Between a palletizing robot's tool flange and its suction gripper stands a stem that keeps the wrist clear of the cartons.

Distances from the tool flange's face:
- Tool flange, 77 mm across, with the pattern of ISO 9409-1-50-4-M6: four M6 threads on 50 mm, a 31.5 mm centring recess and a 6 mm pin on the same circle.
- A round air and signal plug, 25 mm across, sits in the upper mouth from −4 to 8 mm.
- Gripper plate: a 38 mm round socket with its floor at 177 mm. Four M5 screws come up through the floor on a 26 mm circle, with a 3 mm dowel at 13 mm radius.
- A 6 mm air tube and a 3 mm lead run down the middle.

Worst load: a 20 kg carton held level, its centre 433 mm from the flange. Every gram counts against the payload. 120 a year.

Held level, the carton bends the stem with 20 × 9.81 × 0.433 = 85 N m. A 38 mm shank drilled out to 25 mm takes that at 85,000/4,340 = 20 MPa, low enough for 6061, so weight decides the inside.

The 25 mm bore that the plug needs simply runs on to 155 mm. That saves about 0.13 kg over a 15 mm bore and leaves a 6.5 mm wall. The last stretch keeps the 15 mm bore, because the four M5 threads and the dowel need metal round them.

At the top, a 10 mm thick flange matches the tool flange's 77 mm, with a spigot for its recess. The M6 heads clear the shank by 1 mm.

It is one turned piece: spigot, flange and shank share an axis, so the gripper hangs true. Both ends have a pin hole, so it also goes back at the same angle after service.

The model, in CadQuery:

```python
"""Gripper stem."""

import cadquery as cq

EDGE = 0.5  # lead-in chamfer
PILOT_PLAY = 0.08
PITCH = {3: 0.5, 4: 0.7, 5: 0.8, 6: 1, 8: 1.25, 10: 1.5, 12: 1.75, 20: 2.5, 9.728: 0.907, 13.157: 1.337}
CLEAR = {3: 3.4, 4: 4.5, 5: 5.5, 6: 6.6, 8: 9, 10: 11, 12: 13.5}
TOOL_STEPS = ((94, 25), (77, 36))  # the tool flange's two steps: diameter, depth below its upper face; the stem's flange matches the second
ISO_CIRCLE, ISO_RECESS, ISO_PIN = 50, 31.5, 6  # ISO 9409-1-50-4-M6
STEM_D = 38
STEM_BORE = 15
STEM_FLANGE = 10
STEM_LENGTH = 177
STEM_CIRCLE = 26
STEM_CORE = (25, 155)  # drilled out to save weight

# z runs from the tool flange toward the gripper.
spigot = cq.Workplane("XY").circle((ISO_RECESS - PILOT_PLAY) / 2).extrude(-4).faces("<Z").edges().chamfer(EDGE)
flange = (
    cq.Workplane("XY")
    .circle(TOOL_STEPS[1][0] / 2)
    .extrude(STEM_FLANGE)
    .edges("%CIRCLE")
    .chamfer(EDGE)
    .faces(">Z")
    .workplane(origin=(0, 0, 0))
    .polarArray(ISO_CIRCLE / 2, 45, 360, 4)
    .hole(CLEAR[6])
    .faces(">Z")
    .workplane(origin=(0, 0, 0))
    .pushPoints([(ISO_CIRCLE / 2, 0)])
    .hole(ISO_PIN + 0.1)
)

r, depth = STEM_CORE[0] / 2, STEM_CORE[1]
core = (
    cq.Workplane("XZ")
    .polyline([(0, -4), (r + EDGE, -4), (r, EDGE - 4), (r, depth), (0, depth + 0.6 * r)])
    .close()
    .revolve(360, (0, 0, 0), (0, 1, 0))
)

stem = (
    cq.Workplane("XY")
    .circle((STEM_D - PILOT_PLAY) / 2)
    .extrude(STEM_LENGTH)
    .union(flange)
    .union(spigot)
    .faces(">Z")
    .workplane(origin=(0, 0, 0))
    .hole(STEM_BORE)
    .faces(">Z")
    .edges()
    .chamfer(EDGE)
    .cut(core)
)

# Threads are drawn at the major diameter.
stem = (
    stem.faces(">Z")
    .workplane(origin=(0, 0, 0))
    .polarArray(STEM_CIRCLE / 2, 45, 360, 4)
    .cboreHole(5 - PITCH[5], 5, 13, 13 + 3 * PITCH[5])
    .faces(">Z")
    .workplane(origin=(0, 0, 0))
    .pushPoints([(STEM_CIRCLE / 2, 0)])
    .hole(3, 7)
)

result = stem
```
